- Lines the ball of a spherical bearing, through which a bulldozer's push arm thrusts on the track frame.
- Datum: the ball's centre. The ball is 85 mm wide, with a bore of 100 mm.
- It runs on a hard-chromed journal of 84.8 mm, which feeds grease through a hole in its side.
- Load: 132 kN across the axis at peak push.
- Motion: slow swinging, and up to 28 mm of sliding along the journal.
- Sand and salt water stand at both ends. A lip seal of 85 × 93 × 4 mm must sit in each end, within the ball's width.
- 8 a year.

Slow sliding under load, with grease and some grit, suits phosphor bronze on hard chrome. At 8 a year it is turned from bar.

The outside is 100.08 mm, a press fit of 0.08 mm in the ball. The bore is turned to 85 mm, 0.2 mm over the journal. The press fit closes it by about 0.06 mm, which still leaves 0.14 mm of play for grease. The wall comes to 7.5 mm.

Each end has a seat of 93 mm, 4 mm deep, so both seals lie flush within the 85 mm length. Fresh grease leaves under their lips and carries the sand out with it. That shortens the bearing length to 77 mm, and the pressure is 132,000 / (85 × 77) = 20 MPa, which bronze stands at this speed.

The outer edges are chamfered by 1 mm to start the press fit.

The part in FreeCAD (millimetres):

```python
"""Trunnion bush. Its axis is z, and it stands on z = 0 with one end; the ball's centre is at z = 42.5."""

import math
import FreeCAD as App
import Part
from FreeCAD import Vector


def polar(r, angle, centre=(0, 0)):
    return (centre[0] + r * math.cos(math.radians(angle)), centre[1] + r * math.sin(math.radians(angle)))


def heading(a, b):
    return math.degrees(math.atan2(b[1] - a[1], b[0] - a[0]))


def sealed_bush(bore, d, length):
    """A bush's profile, with a seat for a wiper in each end."""
    seat = bore + 2 * WIPER
    return [(seat, 0, 0.5), (d + PRESS, 0, 1), (d + PRESS, length, 1), (seat, length, 0.5), (seat, length - WIPER), (bore, length - WIPER), (bore, WIPER), (seat, WIPER)]


PRESS = 0.08
WIPER = 4
BALL_BORE = 100
BALL_W = 85
TRUNNION_D = 85
TRUNNION_BUSH = sealed_bush(TRUNNION_D, BALL_BORE, BALL_W)


def broken(profile):
    """A turned profile (diameter, z) as (radius, z); a third number chamfers that corner."""
    points, out = [(p[0] / 2, p[1]) for p in profile], []
    for k, corner in enumerate(profile):
        ends = (points[k - 1], points[(k + 1) % len(points)])
        out += [polar(corner[2], heading(points[k], end), points[k]) for end in ends] if len(corner) > 2 else [points[k]]
    return out


corners = [Vector(r, 0, z) for r, z in broken(TRUNNION_BUSH)]
face = Part.Face(Part.makePolygon(corners + corners[:1]))

result = face.revolve(Vector(0, 0, 0), Vector(0, 0, 1), 360)
Part.show(result)
```
